- Closes the propeller end of a submerged motor, carries the shaft's rear bearing and keeps water out along the shaft.
- Datum: end face of the motor tube, z outward. The tube has a 70 mm bore and is 78 mm outside, chamfered to 76 at its end.
- Bearing: 26 mm outside, 8 wide, from z = -8 to 0. Its outer ring must slide.
- A wave washer of 25.6 x 21.4 mm pushes that ring inward with 120 N when squeezed to 1.4 mm.
- Two lip seals, 22 mm outside and 7 wide, run on the 10 mm shaft.
- An O-ring of 67 x 1.5 mm seals the cap in the tube's bore.
- Two M4 x 100 screws at ±30 mm from the axis, with 1 mm sealing washers. Their threads start at z = -80 and are 14 mm deep.
- The propeller's hub turns from z = 20 outward.
- Astern thrust: 92 N. Fresh water with grit.
- Yearly need: 50.

Nearly every surface is round about one axis, and bearing, seals and tube must be concentric. So I turn it from 6061-T6 bar, mill only the screw holes, and anodise it black with the bearing's seat masked. A film 0.01 mm thick grows by about half of that on each wall, and would take up the 0.01 mm of play in which the bearing slides.

The bore steps down outward. First comes a 26.01 mm seat in which the bearing slides, 9.4 mm deep: 8 for the bearing and 1.4 for the squeezed washer. The washer rests on the shoulder there. Its 120 N exceeds the 92 N of astern thrust, so the bearing stays loaded. Then 14 mm of 22 mm bore takes both seals, which go in from inside against a 2 mm lip with a 12 mm hole.

A 69.9 mm spigot, 8 mm long, enters the tube and carries an O-ring groove. The cap ends at z = 18, 2 mm short of the propeller. The screw heads sit in recesses 10 mm deep, below the face and out of the hub's way. That seat puts 11 mm of screw into the thread. The wall between screw hole and groove is thin, about 1.5 mm.

The model, in CadQuery:

```python
"""End cap. z runs outward as in the brief, but the motor tube's end face lies at z = 118 (CAP_FACE), not at 0."""

import cadquery as cq

SIDES = (1, -1)  # right, left
POD_D = 76
NOSE_FACE = 30
SPIGOT_L = 8
SPIGOT_D = 69.9
GROOVE_D = 67.6
GROOVE_W = 2
GROOVE_AT = 2.5
BOLT_X = 30
BOLT_HOLE, BOLT_RECESS_D, BOLT_SEAT = 4.5, 10, 126
TUBE_L = 88
CAP_FACE = NOSE_FACE + TUBE_L
CAP_START, CAP_END, CAP_LIP, CAP_HOLE = CAP_FACE - SPIGOT_L, 136, 2, 12
BEARING_SLIDE = 0.01
WAVE_H = 1.4
CAP_BEARING = (10, 26, 8)
SEAL = (10, 22, 7)
BOLTS = [(side * BOLT_X, 0) for side in SIDES]


def spigot_profile():
    """(radius, distance from the shoulder) along a spigot, with its O-ring groove and lead-in."""
    r, root = SPIGOT_D / 2, GROOVE_D / 2
    return [(r, 0), (r, GROOVE_AT), (root, GROOVE_AT), (root, GROOVE_AT + GROOVE_W), (r, GROOVE_AT + GROOVE_W), (r, SPIGOT_L - 0.5), (r - 0.5, SPIGOT_L)]


def end_cap_bore():
    """(radius, z) along the bore: bearing seat, seal seat and the shaft's way out."""
    seat, seals, shoulder = (CAP_BEARING[1] + BEARING_SLIDE) / 2, SEAL[1] / 2, CAP_START + CAP_BEARING[2] + WAVE_H
    return [(seat + 0.5, CAP_START), (seat, CAP_START + 0.5), (seat, shoulder), (seals + 0.3, shoulder), (seals, shoulder + 0.6), (seals, CAP_END - CAP_LIP), (CAP_HOLE / 2, CAP_END - CAP_LIP), (CAP_HOLE / 2, CAP_END)]


profile = [
    *end_cap_bore(),
    (POD_D / 2 - 1, CAP_END),
    (POD_D / 2, CAP_END - 1),
    (POD_D / 2, CAP_FACE),
    *[(r, CAP_FACE - z) for r, z in spigot_profile()],
]

result = (
    cq.Workplane("XZ")
    .polyline(profile)
    .close()
    .revolve(360, (0, 0, 0), (0, 1, 0))
    .copyWorkplane(cq.Workplane("XY", origin=(0, 0, CAP_END)))
    .pushPoints(BOLTS)
    .cboreHole(BOLT_HOLE, BOLT_RECESS_D, CAP_END - BOLT_SEAT)
)
```
